Two screwdriving heads of 10.7 kg each travel along the front of this member, which spans 1,724 mm between two posts. With x and z from its middle and y as in the machine: two 15 mm rails, 1,720 mm long with M4 screws at 60 mm, lie at z = ±28 against y = 240. Behind them two belts run at y = 265 round axes at z = ±22.5, reaching 17 mm from these; each head's clamp reaches its belt from the front, between the rails. A 60 mm motor drives each belt from behind, the upper one at x = 795 and the lower one at x = -795, with a pulley 36 mm across its flanges, on a plate 86 × 70 mm with four M4 screws at 72 × 20 mm. At its other end each belt runs round an idler in a fork 29 mm wide and 32 mm high. Up to eight leads a head enter at the rear near x = ±690 and leave on top at the middle. There each head's cable chain is held by two M4 screws, at x = ±145, y = 253 and 269. M6 bolts come through the posts at y = 292 and 332, z = ±38. It must stay below z = 50; 40 a year.

Rails, belts and leads all run lengthwise, so one extruded section in 6063-T6 can house them. It is 92 mm high: a front chamber with a 38 mm mouth for the belt clamps, then a closed box for the leads. The outer walls are 4.5 mm and leave the belts 1.95 mm; the web between chamber and box is 4 mm, and holds the motor plates' M4 threads. The lips under the rails are 10 mm, for the M4 threads. Both heads at the middle bend it by 210 × 1,724³/(48 × 69,000 × 3.2 × 10⁶) = 0.10 mm.

An extrusion isn't straight enough for rails. The front therefore has 2 mm to spare, milled away in one set-up that leaves a seat and an edge for each rail.

The router also cuts a notch for each motor, a 41 mm hole for its pulley, and the leads' openings. Four bosses in the box take the M6 threads at each end.

The part in CadQuery (millimetres):

```python
"""Beam."""

import cadquery as cq

LENGTH = 1800
PROFILE = 40
RAIL_X = (LENGTH - PROFILE) / 2
GUIDE_WIDTH, GUIDE_PITCH = 15, 60
RAIL_SHOULDER = 2
POST_X = RAIL_X
POST_THICK = 36
BEAM_HEIGHT = 92
BEAM_FRONT = 240
BEAM_BACK = 340
BEAM_LENGTH = 2 * POST_X - POST_THICK
BEAM_WALL, BEAM_LIP, BEAM_MOUTH, BEAM_WEB_Y, BEAM_WEB = 4.5, 10, 38, 280, 4
BEAM_BOLTS = [(y, z) for y in (292, 332) for z in (-38, 38)]
X_RAIL = 1720
X_RAIL_Z = 28
X_BELT_Z = 22.5
X_MOTOR_X = 795
MOTOR_PLATE_WIDTH, MOTOR_PLATE_HEIGHT = 86, 70
DUCT_Y, DUCT_IN_X, DUCT_HOLE, DUCT_SLOT = 312, 690, 30, (88, 26)
CHAIN_Y = 261
CHAIN_FROM = 130
CHAIN_END = 30
PITCH = {4: 0.7, 6: 1}
BOTH = (-1, 1)

MOTOR_PLATE_SCREWS = (72, 20)
CHAIN_SCREWS, X_RAIL_SEAT = 16, 2 * X_RAIL_Z + GUIDE_WIDTH
MOTOR_SHIFT = 4  # a motor goes in so much nearer the beam's middle, for its pulley's flange to pass into the belt's loop
NOTCH_WIDTH, NOTCH_LOW, NOTCH_RADIUS = MOTOR_PLATE_WIDTH + 2, X_BELT_Z - MOTOR_PLATE_HEIGHT / 2 - MOTOR_SHIFT - 1, 10
PULLEY_PASS, PULLEY_PASS_Z = 37 + MOTOR_SHIFT, X_BELT_Z - MOTOR_SHIFT / 2


def bar(y0, y1, height):
    """A bar as long as the beam, from y0 to y1."""
    return cq.Workplane("XY", origin=(0, (y0 + y1) / 2, 0)).box(BEAM_LENGTH, y1 - y0, height)


def beam_profile():
    """A belt chamber, open to the front between the rails' seats, and behind it a closed box that is the cable duct."""
    inner, boss = BEAM_HEIGHT / 2 - BEAM_WALL, 6
    (near, _), (far, z) = BEAM_BOLTS[0], BEAM_BOLTS[-1]
    web, back = BEAM_WEB_Y + BEAM_WEB, BEAM_BACK - BEAM_WALL
    duct = (
        bar(web, back, 2 * (z - boss))
        .union(bar(near + boss, far - boss, 2 * inner))
        .edges("|X")
        .filter(lambda e: near < e.Center().y < far and abs(e.Center().z) < z)
        .fillet(3)
    )
    return (
        bar(BEAM_FRONT - RAIL_SHOULDER, BEAM_BACK, BEAM_HEIGHT).edges("|X").fillet(1)
        .cut(bar(BEAM_FRONT + BEAM_LIP, BEAM_WEB_Y, 2 * inner).edges("|X").fillet(1))
        .cut(bar(BEAM_FRONT - RAIL_SHOULDER, BEAM_FRONT + BEAM_LIP, BEAM_MOUTH))
        .cut(duct)
    )


def make_beam():
    web_back = BEAM_WEB_Y + BEAM_WEB
    beam = beam_profile()
    beam = beam.cut(bar(BEAM_FRONT - RAIL_SHOULDER, BEAM_FRONT, X_RAIL_SEAT))  # both rails' seats and edges

    for s in BOTH:  # a notch for each motor, the pulley's way into the chamber, and the cables' way into the duct
        notch = (
            cq.Workplane("XZ", origin=(s * X_MOTOR_X, BEAM_BACK, s * (NOTCH_LOW + BEAM_HEIGHT) / 2))
            .rect(NOTCH_WIDTH, BEAM_HEIGHT - NOTCH_LOW)
            .extrude(BEAM_BACK - web_back)
            .edges("|Y")
            .fillet(NOTCH_RADIUS)
        )
        pulley_pass = (
            cq.Workplane("XZ", origin=(s * X_MOTOR_X, web_back, s * PULLEY_PASS_Z))
            .circle(PULLEY_PASS / 2)
            .extrude(BEAM_WEB)
        )
        duct_hole = (
            cq.Workplane("XZ", origin=(s * DUCT_IN_X, BEAM_BACK, 0))
            .circle(DUCT_HOLE / 2)
            .extrude(BEAM_WALL)
        )
        motor_screws = (
            cq.Workplane("XZ", origin=(s * X_MOTOR_X, web_back, s * X_BELT_Z))
            .rarray(*MOTOR_PLATE_SCREWS, 2, 2)
            .circle(4 / 2)
            .extrude(BEAM_WEB)
        )
        beam = beam.cut(notch).cut(pulley_pass).cut(duct_hole).cut(motor_screws)

        # blind M6 threads in the beam's ends, with the tap drill going deeper
        end = cq.Workplane("YZ", origin=(s * BEAM_LENGTH / 2, 0, 0)).pushPoints(BEAM_BOLTS)
        beam = beam.cut(end.circle(6 / 2).extrude(-s * 16))
        beam = beam.cut(end.circle((6 - PITCH[6]) / 2).extrude(-s * (16 + 2 * PITCH[6])))

    duct_slot = (
        cq.Workplane("XY", origin=(0, DUCT_Y, BEAM_HEIGHT / 2))
        .rect(*DUCT_SLOT)
        .extrude(-BEAM_WALL)
        .edges("|Z")
        .fillet(8)
    )
    rail_screws = (
        cq.Workplane("XZ", origin=(0, BEAM_FRONT, 0))
        .rarray(GUIDE_PITCH, 2 * X_RAIL_Z, int((X_RAIL - GUIDE_PITCH / 2) // GUIDE_PITCH) + 1, 2)
        .circle(4 / 2)
        .extrude(-BEAM_LIP)
    )
    chain_screws = (
        cq.Workplane("XY", origin=(0, CHAIN_Y, BEAM_HEIGHT / 2))
        .rarray(2 * CHAIN_FROM + CHAIN_END, CHAIN_SCREWS, 2, 2)
        .circle(4 / 2)
        .extrude(-BEAM_WALL)
    )
    return beam.cut(duct_slot).cut(rail_screws).cut(chain_screws)


result = make_beam()
```
